This part carries a steered front wheel on two 30205 tapered roller bearings, with 25 mm bores. Distances run outward from the kingpin axis. The knuckle's web, to which the part is joined for good, lies from 27 to 42 mm and has a 25.2 mm bore. The bearings start at 59 mm and end at 133.25 mm, and a seal for a 35 mm shaft runs just inside them. A washer and two thin M20 × 1.5 nuts, 23 mm in all, set the bearings. The wheel's centre plane is at 114 mm and carries 4.5 kN standing, 2.5 times that in a pothole. 400 a year are wanted.

The weakest loaded section is the 25 mm seat at the inner bearing's shoulder. There 4.5 kN × 55 mm = 248 Nm gives 161 MPa standing and about 400 MPa in a pothole. Mild steel would yield, so the part is 42CrMo4; it must be preheated for welding to the knuckle. From a sharp corner between this seat and the shoulder a fatigue crack could start, and the wheel could break off. The corner therefore has a radius of 0.8 mm, which still clears the 1 mm chamfer in the bearing's bore.

It is turned from bar, with both bearing seats and the thread cut in one set-up so that they run true to each other. A 25 mm spigot centres it in the web, and a 35 mm collar bears on the web's face, where it is welded, and doubles as the seal's track. The collar's end, chamfered to 33 mm, is the inner bearing's shoulder. A relief groove ends the M20 × 1.5 thread, which is long enough for the washer and both nuts.

The model, in CadQuery:

```python
"""Spindle."""

import cadquery as cq

KNUCKLE_WEB = 27
KNUCKLE_T = 15
HUB_BEARINGS, BEARING_W = (59, 117), 16.25  # from the kingpin to each 30205 bearing
POST_D = 25

SPINDLE_NUT = HUB_BEARINGS[1] + BEARING_W

seat, end, web = POST_D / 2, SPINDLE_NUT + 25, KNUCKLE_WEB + KNUCKLE_T

result = (
    cq.Workplane("XZ")
    .moveTo(0, KNUCKLE_WEB)
    .lineTo(seat - 1, KNUCKLE_WEB)
    .lineTo(seat, KNUCKLE_WEB + 1)
    .lineTo(seat, web)
    .lineTo(17.5, web)
    .lineTo(17.5, HUB_BEARINGS[0] - 1)
    .lineTo(16.5, HUB_BEARINGS[0])
    .lineTo(seat + 0.8, HUB_BEARINGS[0])
    .tangentArcPoint((seat, HUB_BEARINGS[0] + 0.8), relative=False)  # the shoulder's radius clears the bearing's 1 mm chamfer
    .lineTo(seat, SPINDLE_NUT - 1.5)
    # M20 x 1.5
    .lineTo(seat - 0.5, SPINDLE_NUT - 1)
    .lineTo(8.8, SPINDLE_NUT - 1)
    .lineTo(8.8, SPINDLE_NUT + 2)
    .lineTo(10, SPINDLE_NUT + 2)
    .lineTo(10, end - 1.2)
    .lineTo(8.8, end)
    .lineTo(0, end)
    .close()
    .revolve(360, (0, 0, 0), (0, 1, 0))
)
```
